On a robot's right forearm, this piece joins a decorative blade to the forearm, and forms the front cheek of the claw.

In mm: u outward from the upper arm's middle plane, y rearward and w up from the elbow axis.
- Forearm wall: 2 thick, outer face u 10.75, ending at w -51.5, where it spans y 7.8 to 33.2. A tongue, y 12.15 to 24.55, goes on to w -63.5, with an M2 hole at y 21.2, w -60.
- Forearm front plate: front face y 12.
- Fixed jaw: front face y 24.7, M2 holes at u 13.2, w -55.5 and -70.5.
- Blade: 3 thick, inner face u 21.5, tip at w -138.5. It has M2 holes at y 18.4, w -66.5 and -74.5, and a slot at y 11 for a tab 2 thick and 9 long, centred at w -70.5.
- The finger moves at y 16.5 to 18.5, out to u 6.4.
- Load: the robot leaning sideways on the tip, 6.2 N.
- One a robot, 200 a year.

Four neighbours meet here in three directions, so one printed piece is simpler than several plates. It is PLA, printed lying on its cheek: a sideways blow on the blade then acts along the layers and doesn't peel them apart.

The main body is a web that fills the 12.7 mm between cheek and jaw. It is 5.45 mm thick beside the tongue, and steps out to u 21.5 to meet the blade. With 6.2 N on the tip, the moment at the tongue's screw is 6.2 × 78.5 = 487 N mm. Less the 1.6 mm pilot, the web alone, taken as solid, sees about 9 MPa.

The cheek is 2 mm thick, lies ahead of the finger and has a chamfered gripping edge. Its tab enters the blade's slot, so the two blade screws don't carry a blow in the blade's own plane alone. A sideways one they do: the blade pries about the upper edge of its seat at w -63, and 6.2 N on the tip pulls the lower screw with 6.2 × 75.5 × 11.5 / (3.5² + 11.5²) = 37 N. An 8 mm screw has 5 mm of thread in the PLA, which sees about 1.2 MPa of shear and holds. A tapering lug lies on the outside of the forearm wall up to w -39, and supports the bracket when the blade's tip is pushed outward. All screws cut their own threads in 1.6 mm pilots.

The model, in build123d:

```python
"""Right blade bracket. It is drawn with x = u and z = w, and mirrored at the end, so that outward is -x in the finished piece."""

from build123d import *

SHEET = 2  # extruded acrylic to ISO 7823-2, within 0.2
BLADE_SHEET = 3
SLOT_PLAY = 0.3  # across a tab: 0.2 for the sheet and 0.1 for the cut
TAB_NOSE = 0.6
PILOT = 1.6  # for 2 mm thread-forming screws
END_PLAY = 0.15
LINK_FLANGE = 0.5
SERVO_EAR_T = 2.5
SERVO_UP = 6.8
HORN_TOP = 15
ARM_IN = 10.25
ARM_OUT = ARM_IN + SHEET
ELBOW_SERVO_U = ARM_IN - SERVO_EAR_T
ELBOW_PLATE_U = ELBOW_SERVO_U + HORN_TOP + SHEET / 2
ELBOW_IDLE_U = -(ARM_OUT + LINK_FLANGE + END_PLAY + SHEET / 2)
ELBOW_SPACER = 12
FOREARM_U = (ELBOW_IDLE_U + SHEET, ELBOW_PLATE_U - SHEET - ELBOW_SPACER)  # inner and outer plate
FOREARM_Y = (13, 30)  # the two window plates
FOREARM_END = -51.5
CLAW_SERVO_Y = FOREARM_Y[1] + SHEET / 2 + SERVO_EAR_T
BRACKET_Y = (FOREARM_Y[0] - SHEET, CLAW_SERVO_Y - SERVO_UP - SHEET / 2)  # the blade bracket's cheek, and the jaw bracket, which lies on the claw servo's lid
BLADE_U = 21.5
BRACKET_FOOT = [(-0.5, -76), (16.2, -76), (16.2, -78), (BLADE_U, -78), (BLADE_U, -63), (16.2, -63), (16.2, FOREARM_END)]
BRACKET_EAR = [(FOREARM_U[1] - SHEET / 2 - SLOT_PLAY, w) for w in (FOREARM_END, -46)] + [(3, -46), (-0.5, -54)]
BRACKET_LUG = [(13.6, FOREARM_END), (13.6, -45), (11.8, -39)]  # lies on the outside of the forearm
TONGUE_SCREW = (21.2, -60)
JAW_SCREWS = [(13.2, -55.5), (13.2, -70.5)]
BLADE_TAB, BLADE_SCREWS = (-70.5, 9), [(18.4, -66.5), (18.4, -74.5)]
BEVEL = 0.6
LOW = (Align.CENTER, Align.CENTER, Align.MIN)


def tabs(x, y, wide, high):
    """A bar whose ends stand out of the plate as tabs, with noses that lead them into their slots."""
    with BuildSketch(mode=Mode.PRIVATE) as bar:
        Rectangle(wide, high)
        chamfer(bar.vertices(), TAB_NOSE)
    with Locations((x, y)):
        add(bar.sketch)


def prism(x0, x1, profile, mode=Mode.ADD):
    """A side profile (y, z), drawn out from x0 to x1."""
    with BuildSketch(Plane.YZ.offset(x0), mode=Mode.PRIVATE) as side:
        Polygon(*profile, align=None)
    extrude(side.sketch, amount=x1 - x0, dir=(1, 0, 0), mode=mode)


def slab(y0, y1, plan, mode=Mode.ADD):
    """A front outline (x, z), drawn out from y0 to y1."""
    with BuildSketch(Plane.XZ.offset(-y0), mode=Mode.PRIVATE) as front:
        Polygon(*plan, align=None)
    extrude(front.sketch, amount=y1 - y0, dir=(0, 1, 0), mode=mode)


def bore(at, way, d, depth, mode=Mode.SUBTRACT):
    with Locations(Plane(at, z_dir=way)):
        Cylinder(d / 2, depth, align=LOW, mode=mode)


def blade_bracket():
    """A cheek in front of the finger, and a web that is screwed to the forearm's tongue and to the jaw bracket. The blade is screwed onto the web."""
    front, cheek, back = BRACKET_Y[0] - SHEET / 2, BRACKET_Y[0] + SHEET / 2, BRACKET_Y[1] - SHEET / 2
    plate, lug_top = FOREARM_U[1] + SHEET / 2, BRACKET_LUG[-1][1]
    with BuildPart() as bracket:
        slab(cheek, back, [(plate, FOREARM_END), *BRACKET_LUG, (plate, lug_top)])
        prism(plate, BLADE_U, [(cheek, FOREARM_END), (back, lug_top + SHEET), (cheek, lug_top + SHEET)], Mode.SUBTRACT)
        slab(cheek, back, [(plate, BRACKET_FOOT[0][1]), *BRACKET_FOOT[1:], (plate, FOREARM_END)])
        with BuildSketch(Plane.XZ.offset(-cheek)):
            Polygon(*BRACKET_FOOT, *BRACKET_EAR, align=None)
            tabs(BLADE_U, BLADE_TAB[0], 2 * BLADE_SHEET, BLADE_TAB[1])
        extrude(amount=SHEET)
        chamfer(bracket.faces().sort_by(Axis.Y)[0].edges().filter_by_position(Axis.X, -1, 2), BEVEL)  # the gripping edge
        bore((plate, *TONGUE_SCREW), (1, 0, 0), PILOT, BRACKET_FOOT[1][0] - plate)
        for u, w in JAW_SCREWS:
            bore((u, back, w), (0, -1, 0), PILOT, 7)
        for y, w in BLADE_SCREWS:
            bore((BLADE_U, y, w), (-1, 0, 0), PILOT, 6)
    return bracket.part


with BuildPart() as bracket:
    add(blade_bracket())
    mirror(about=Plane.YZ, mode=Mode.REPLACE)

result = bracket.part
```
